- Joins two folding blades to a drone motor's flat top, z = 0. The flat is 28 mm across; beyond it the top slopes down, and an air window lies under each pivot.
- Motor side: a round shaft head, 9.95 mm across and 3 mm high, centres it; four M3 threads on a 20 mm circle.
- Blades: each pivots on an upright axis 26 mm from the shaft. Its eye is 31 mm across and 6 mm thick, and turns on a 10 mm steel bush, 8 mm long.
- Stacked with each eye: two 0.5 mm shims and a wave washer that works at 1 mm.
- A 2.5 mm plate closes the stack from above. An M5 x 18 screw clamps plate and bush down at each pivot.
- Each blade pulls outward with about 2.3 kN at 6,000 rpm; torque reaches 3 N m.
- Blades must swing 90° each way.
- Outdoors, wet with spray. 12,000 a year.

The blades' pull decides the shape. The hub is milled from 6061 flat bar in two set-ups: a 20 x 22 mm block with a 7 mm thick ear on each side.

The block is 15 mm high: 7 mm of ear plus the 8 mm bush. So the top plate lies flat on block and bushes together, and the M5 screws clamp steel and aluminium, never the blade. After plate and bush, 7.5 mm of screw remains and fills the ear's thread; its end stands out 0.5 mm, over the motor's air window.

Hub and plate share the pull. Even if the ear took all of it, its section beside the thread, (17 - 5) x 7 = 84 mm², would see 27 MPa of tension. But the blade pulls 8 mm above the ear's middle, which adds 2300 x 8 / (12 x 7² / 6) = 188 MPa of bending. The sum, 215 MPa, is only just under the 240 MPa at which 6061-T6 may yield. So the ear counts on the plate, which holds the bush's upper end and takes most of this bending away.

The block's end stands 10 mm from the shaft and the blade's eye comes in to 10.5 mm, so the blades swing freely. The ears taper to 17 mm round ends to save mass. A 10 mm bore centres the hub on the shaft head, and the four M3 screws hold it down.

CAD program (build123d, mm):

```python
"""Propeller hub."""

import math
from build123d import *

M3_CLEAR = 3.4
SHAFT_HEAD_D = 10
HUB_PCD = 20
HUB_W = 22
HUB_EAR = 7
HUB_EAR_D = 17
HUB_BLOCK = 20
BLADE_PIVOT = 26
BLADE_ROOT_T = 6
BLADE_THREAD = 5
SHIM_T = 0.5
WAVE_GAP = 1
HUB_H = HUB_EAR + WAVE_GAP + BLADE_ROOT_T + 2 * SHIM_T
UP = (Align.CENTER, Align.CENTER, Align.MIN)


def spun(point, degrees):
    """A point turned about z."""
    c, s = math.cos(math.radians(degrees)), math.sin(math.radians(degrees))
    return (point[0] * c - point[1] * s, point[0] * s + point[1] * c, *point[2:])


def bolt_circle(diameter):
    return [spun((diameter / 2, 0), 45 + 90 * k) for k in range(4)]


def level(z):
    return Plane.XY.offset(z)


def hub_plan(z):
    """Two ears that taper from the block to a round end about each pivot."""
    x, y, r = HUB_BLOCK / 2, HUB_W / 2, HUB_EAR_D / 2
    bearing = math.degrees(math.atan2(y, x - BLADE_PIVOT) - math.acos(r / math.hypot(x - BLADE_PIVOT, y)))
    u, v = spun((r, 0), bearing)
    with BuildSketch(level(z)) as plan:
        with BuildLine():
            for way in (1, -1):
                ThreePointArc((way * (BLADE_PIVOT + u), -v), (way * (BLADE_PIVOT + r), 0), (way * (BLADE_PIVOT + u), v))
                Polyline((-BLADE_PIVOT - u, way * v), (-x, way * y), (x, way * y), (BLADE_PIVOT + u, way * v))
        make_face()
    return plan.sketch


with BuildPart() as hub:
    extrude(hub_plan(0), HUB_EAR)
    Box(HUB_BLOCK, HUB_W, HUB_H, align=UP)
    Hole(SHAFT_HEAD_D / 2)
    with Locations(*bolt_circle(HUB_PCD)):
        Hole(M3_CLEAR / 2)
    with GridLocations(2 * BLADE_PIVOT, 0, 2, 1):
        Hole(BLADE_THREAD / 2)

result = hub.part
```
